Two IGBTs work as one switch, and this part ties both their gates to a shared 3 Ω resistor. There are eight such switches in the power module, so we need 400,000 a year.

All three contacts lie in one line. In mm, with x along that line from the module's centre line and z up from the copper tracks:
- Gate pads at x 5.6 and 15.2, z 0.12, each 2.2 long and 1.2 wide. Emitter metal surrounds each pad, 0.2 away.
- Resistor top at x 24.25, z 0.25, 1.5 square.
- Chip edges at x 1.1, 10.1, 10.7 and 19.7, up to 1200 V from the gate.
- A sense track crosses below, x 21.3 to 22.8, z 0.
- A busbar may pass above at z 3.8.
- At two of the eight switches, a ledge of the plastic frame covers the resistor's end of the line, from x 22.6 outward. Its underside is at z 2.2.

The driver swings the gates between -15 and +15 V. The space is filled with silicone gel.

The 3 Ω resistor limits a 30 V swing to 10 A, and only in short pulses, so the pads decide the size more than the current does. Copper wire of 0.4 mm leaves 0.4 mm on each side of a 1.2 mm pad. Its few milliohms don't matter beside 3 Ω.

One wire is wedge-bonded at both gates and then at the resistor, so a single resistor serves the pair. Stitches lie flat for 0.9 mm or more, at least 0.4 mm inside the pads' ends.

Between stitches the wire must rise at once. Lying flat, it would touch the emitter metal 0.2 mm from the pad and short the gate. Rising at 45°, it clears that metal by nearly 0.4 mm. The loops then pass 1.2 mm over the chips' edges, which can be 1200 V away, with gel between. They top out 1.75 mm above the tracks, 2 mm below the busbar. The frame's ledges are closer, nearly 0.5 mm above the loops' tops, so the loops mustn't be made higher by that much.

The model, in build123d:

```python
"""Gate bond."""

from build123d import *

SUBSTRATE_W = 52
CHIP_T = 0.12
BARE_RIM = 1
COPPER_X = SUBSTRATE_W / 2 - BARE_RIM
RAIL_W = 1.5
GATE_X = COPPER_X - RAIL_W / 2
CHIP_XS = (5.6, 15.2)
RESISTOR_T = 0.25
WIRE_D = 0.4
WIRE_R = 0.6
STITCH_L = 1.4
LOOP_H = 1.1
GATE_STITCHES = [(x, CHIP_T) for x in CHIP_XS] + [(GATE_X, RESISTOR_T)]


def span(ys, margin):
    """From a margin before the first place to a margin past the last."""
    return ys[0] - margin, ys[-1] + margin


def wire_path(stitches):
    """Corners of a bond wire's middle line: flat at each stitch, with a loop at 45 degrees between."""
    corners, top = [], LOOP_H + max(face for _, face in stitches)
    for at, face in stitches:
        a, b = span([at], STITCH_L / 2)
        corners += [(a - top + face, top), (a, face), (b, face), (b + top - face, top)]
    return [(u, z + WIRE_D / 2) for u, z in corners[1:-1]]


stitches = GATE_STITCHES

with BuildPart() as wire:
    with BuildLine(Plane.XZ) as path:
        FilletPolyline(wire_path(stitches), radius=WIRE_R)
    start, z = wire_path(stitches)[0]
    with BuildSketch(Plane((start, 0, z), z_dir=(1, 0, 0))):
        Circle(WIRE_D / 2)
    sweep(path=path.wire())

result = wire.part
```
